- Keeps most drips and swarf off a cart's lift table while it runs empty.
- Two lie side by side as a low roof, with the ridge along the table's middle. An open joint of up to 20 mm at the ridge is accepted.
- Table: flat steel, 850 wide and 1,340 long, corners rounded to 40 mm. Each cover starts 8 mm from the centre line and must stay on the table.
- At least 1,100 mm of the length is to be covered.
- It must shed toward the table's long side.
- One person lifts it off before each load, without tools; 8 kg at most.
- No load but its own weight. Bare hands lift it by its edges.
- 120 a year.

Lifting by hand sets the gauge. In 1.5 mm DC01 the sheet weighs 0.454 x 1.16 x 0.0015 m x 7,850 = 6.2 kg, under the 8 allowed.

The slope comes from two unequal lips bent down along the long edges, 31 mm at the ridge and 8 mm at the side. Across 415 mm that tilts the top by about 3 degrees. The lips also stiffen the sheet and are its feet, so it needs no frame and nothing fixes it to the table.

From 8 mm off the centre line, 415 mm ends just inside the table's 425 mm half width. The length is 1,160 mm. The short ends stay open and flat. It takes one laser blank and two bends, and all the cut edges are broken 0.3 mm, before the sheet is coated, for the hands that lift it. That includes the 1.5 mm edges across the sheet at the lips' four corners. A hand that takes the cover by a corner meets them, and a break that only follows the long edges and the bends would leave them sharp.

The model, in CadQuery:

```python
"""Cover. Lies loose on the table, and is lifted off for a load. Its top is z = 0, and its deep lip is at x = 0."""

import cadquery as cq

BEND_R = 2  # inside radius on the brake, up to 2 mm sheet
COVER, COVER_T, COVER_LIPS = (415, 1160), 1.5, (8, 31)
EDGE_BREAK = 0.3  # on sheets that a hand can reach and the tumbler can't take: dressed by hand before coating


def cover_blank():
    section = [
        (COVER[0], -COVER_LIPS[0]),
        (COVER[0], 0),
        (0, 0),
        (0, -COVER_LIPS[1]),
        (COVER_T, -COVER_LIPS[1]),
        (COVER_T, -COVER_T),
        (COVER[0] - COVER_T, -COVER_T),
        (COVER[0] - COVER_T, -COVER_LIPS[0]),
    ]
    cover = cq.Workplane("XZ").polyline(section).close().extrude(COVER[1] / 2, both=True)
    # the bends, outside and inside
    cover = cover.faces(">Z").edges("|Y").fillet(BEND_R + COVER_T)
    return cover.edges("|Y").filter(lambda e: abs(e.Center().z + COVER_T) < 0.01).fillet(BEND_R)


blank = cover_blank()

# the outlines of both ends, and the long edges of the lips
result = (
    blank.edges()
    .filter(lambda e: abs(e.Center().y) > COVER[1] / 2 - 0.01 or e.Center().z < -COVER_LIPS[0] + 0.01)
    .chamfer(EDGE_BREAK)  # with the short ones at the lips' corners
)
```
